Inside each leg of a large display figure, two steel tubes of different size meet at a fixed angle. Design the piece between them.

- Upper tube: 38 mm outside, 1.2 mm wall. Lower tube: 30 mm outside, 1.2 mm wall. Their axes meet at the middle of the piece.
- Both tubes are cut on the slant, up to 28.5° from square, and are fixed to it for good.
- The joint carries up to 151 N m when a visitor pushes the leg's tip with 100 N, plus a little from the leg's weight.
- The leg's soft covering is about 60 mm across here, and the piece must not stand out from it.
- At its far end each tube is closed by a like piece with a 6 mm hole. When the tubes are heated, the air in them must be able to pass from one to the next, as far as the open tube at the leg's tip.
- All legs share one design: 96 a year.

The tube walls don't line up: their mean radii are 18.4 and 14.4 mm. Welded end to end, the smaller tube would meet nothing but air inside the larger one. A flat disc between them carries the load across that 4 mm step. I make it 5 mm thick, about four times the tube wall, in S355 like the tubes so that it welds the same way.

Cut at 28.5°, the larger tube's end becomes an oval 38 / cos 28.5° = 43 mm long. The axes meet halfway through the disc, so on its face the oval lies 2.5 × tan 28.5° = 1.4 mm off centre, toward the inside of the bend. A 52 mm disc leaves 26 - 21.6 - 1.4 = 3.0 mm outside it there, enough for a weld on a 1.2 mm wall, and stays about 4 mm below the surface of the covering. Being round, it suits every leg's angle and can't be fitted the wrong way round.

A 6 mm hole in the middle joins the two hollows. Disc and hole come off the laser in one cut.

The model, in OpenSCAD:

```openscad
// Shin plate. It stands on z = 0; the tubes' axes meet at half its thickness.

$fn = 96;

KNUCKLE_T = 5;     // thickness
KNUCKLE_D = 52;    // diameter of the plate at the second of a leg's three joints
KNUCKLE_VENT = 6;  // air hole

module knuckle_blank() {
    difference() {
        circle(d = KNUCKLE_D);
        circle(d = KNUCKLE_VENT);
    }
}

linear_extrude(KNUCKLE_T) knuckle_blank();
```
